A small robot car runs on wheels made up of rollers, ten to a wheel, and these are its only contact with the floor. Design the tread of one roller. Measure along the roller's own axis from its middle.

The tread sits on a brass sleeve 4 mm across and 31.4 long, which turns between two metal tabs 31.8 apart. The roller's axis passes 31 mm from the wheel's axle at its nearest and leans 45 degrees to it. The rollers together must make a wheel of 37.5 mm radius, with no bump as one hands over to the next 18 degrees from its middle. The metal tabs reach to radius 35.9 and must not touch the floor. One roller may carry 25 N and pass on a push of 8 N along its own axis. Floors are indoor: lino, wood, thin carpet. The car uses 40, so 60,000 a year.

Grip, quiet running and 60,000 pieces a year point to moulded rubber. It is NBR, cured directly round the brass sleeve, so it can't creep along it. I choose 80 Shore A, hard for a tyre, because the tabs have only 1.6 mm to the floor. I estimate 0.9 left at full load, still to be tested.

The outline follows from the wheel. In the middle the radius is 37.5 - 31 = 6.5 mm, so the barrel is 13 across. It falls in one arc to 9.6 at the ends. At the hand-over, 18 degrees round, the roller's end still reaches a wheel radius of 37.47, so the step is 0.03 mm.

The rubber is 30.2 mm long and leaves 0.6 of sleeve bare at each end. The brass meets the tabs, and the rubber never rubs on them. It is 2.8 mm thick at the ends and 4.5 in the middle.

The model, in OpenSCAD:

```openscad
// Roller. Rubber barrel, 80 Shore A; its crown follows the wheel's round.

$fn = 96;

WHEEL_R = 37.5;
ROLLER_PCR = 31;
ROLLER_END_D = 9.6;
ROLLER_L = 30.2;
SLEEVE_D = 4;

half = ROLLER_L / 2;
mid_r = WHEEL_R - ROLLER_PCR;

// Crown arc through both end edges and the middle
rise = mid_r - ROLLER_END_D / 2;
crown_r = (half * half + rise * rise) / (2 * rise);
crown_a = asin(half / crown_r);
crown_steps = 48;

module profile() {
    polygon(concat(
        [[SLEEVE_D / 2, half], [SLEEVE_D / 2, -half]],
        [for (i = [0 : crown_steps])
            let (a = crown_a * (2 * i / crown_steps - 1))
            [mid_r - crown_r + crown_r * cos(a), crown_r * sin(a)]]
    ));
}

rotate_extrude() profile();
```
